We need the inboard cover of a wheel hub motor. It closes the turning drum, carries one of its two bearings and keeps hose water out. Distances are from the drum's mouth face.

- Drum: bore 90 mm, flange 110 mm across, six M3 threads on a 102 mm circle.
- Inside: magnets start 8 mm in; windings, within 38 mm radius, come to 4 mm from the mouth.
- Bearing, 32 × 9 mm: from 6 to 15 mm outside the mouth. Its outer ring turns with the cover.
- Shaft seal, 15 × 26 × 7 mm: from 16 to 23 mm outside.
- O-ring for the drum's bore: 86 × 2 mm.
- A fixed clamp stands 27 mm outside the mouth.

The bearing passes up to 290 N radially, at 112 rpm. Wet grass and soil reach the outer face. Quantity: 400,000 a year.

Bearing, seal and drum must share one axis, and 400,000 a year pays for a die. So the cover is cast in A380, and spigot, O-ring groove, bearing seat and seal seat are then turned in one chucking.

The spigot is 89.94 mm across and 7 mm deep. It centres the cover in the 90 mm bore and stops 1 mm short of the magnets. Its groove is 1.5 mm deep, which leaves 1.53 mm for the 2 mm O-ring, a squeeze of 23%. The bearing seat is 31.98 mm, a press fit, because the outer ring turns.

From the 4.5 mm flange a dished wall about 3 mm thick runs out to the bearing. Twelve webs outside tie the bearing's nest to it; with their draft they are 2.7 mm thick at the flange and 1.8 mm at the nose. The nose ends 25 mm from the mouth and clears the clamp by 2 mm. Six 3.4 mm holes take the screws, and paint protects the outside.

The part in CadQuery (millimetres):

```python
"""Hub cover. Z is the axle and points into the drum, whose mouth is at z = -76."""

from math import radians, tan
import cadquery as cq

CLEAR = {4.2: 4.6, 4: 4.5, 3.5: 3.9, 3: 3.4, 2.9: 3.3, 2.2: 2.5}
DRUM_MOUTH = -76
DRUM_BORE = 45
FLANGE_R = 55
COVER_FLANGE = 4.5
COVER_SCREW_R = 51
BEARING_Z, SEAL_Z, NOSE_END = (-26, -91), -99, -101  # lower faces


def lathe(profile):
    """An outline of (radius, z) revolved about Z."""
    return cq.Workplane("XZ").polyline(profile).close().revolve(360, (0, 0), (0, 1))


def rib(x0, x1, z0, z1, thick, draft):
    """A straight rib along X, with its root at z0; it narrows by the draft angle toward z1."""
    narrowing = 2 * abs(z1 - z0) * tan(radians(draft))
    return (
        cq.Workplane("XY", origin=((x0 + x1) / 2, 0, z0))
        .rect(x1 - x0, thick)
        .workplane(offset=z1 - z0)
        .rect(x1 - x0 - narrowing, thick - narrowing)
        .loft(ruled=True)
    )


BEARING_SEAT = 15.99  # radius; 32 N7 for a 6002 bearing
ORING_Z, ORING_GROOVE = DRUM_MOUTH + 3.3, 2.65

back, top, seat, r = DRUM_MOUTH - COVER_FLANGE, DRUM_MOUTH + 7, BEARING_Z[1], DRUM_BORE - 0.03
groove = [
    (r, ORING_Z - ORING_GROOVE / 2),
    (r - 1.5, ORING_Z - ORING_GROOVE / 2),
    (r - 1.5, ORING_Z + ORING_GROOVE / 2),
    (r, ORING_Z + ORING_GROOVE / 2),
]
spigot = [(FLANGE_R, DRUM_MOUTH), (r, DRUM_MOUTH), *groove, (r, top - 0.6), (r - 0.6, top)]
nests = [
    (16.4, seat + 9),
    (BEARING_SEAT, seat + 8.6),
    (BEARING_SEAT, seat),
    (13, seat),
    (13, SEAL_Z),
    (9, SEAL_Z),
]

cover = lathe([
    (16.7, NOSE_END),
    (17, seat - 2),
    (19, seat - 2),
    (42, back),
    (FLANGE_R - 0.2, back),
    *spigot,
    (41.3, top),
    (40.8, back + 3),
    (19.8, seat + 1.3),
    (19.3, seat + 9),
    *nests,
    (9, NOSE_END),
])

web = rib(15, 43.5, back + 2, seat - 5, 2.8, 2).intersect(
    lathe([(16.3, seat - 4), (43, back - 3), (43, back + 1), (19.5, seat - 0.5), (16.3, seat - 1)])
)
for k in range(12):
    cover = cover.union(web.rotate((0, 0, 0), (0, 0, 1), 15 + 30 * k))

screw_holes = (
    cq.Workplane("XY", origin=(0, 0, back))
    .polarArray(COVER_SCREW_R, 30, 360, 6)
    .circle(CLEAR[3] / 2)
    .extrude(COVER_FLANGE)
)

result = cover.cut(screw_holes)
```
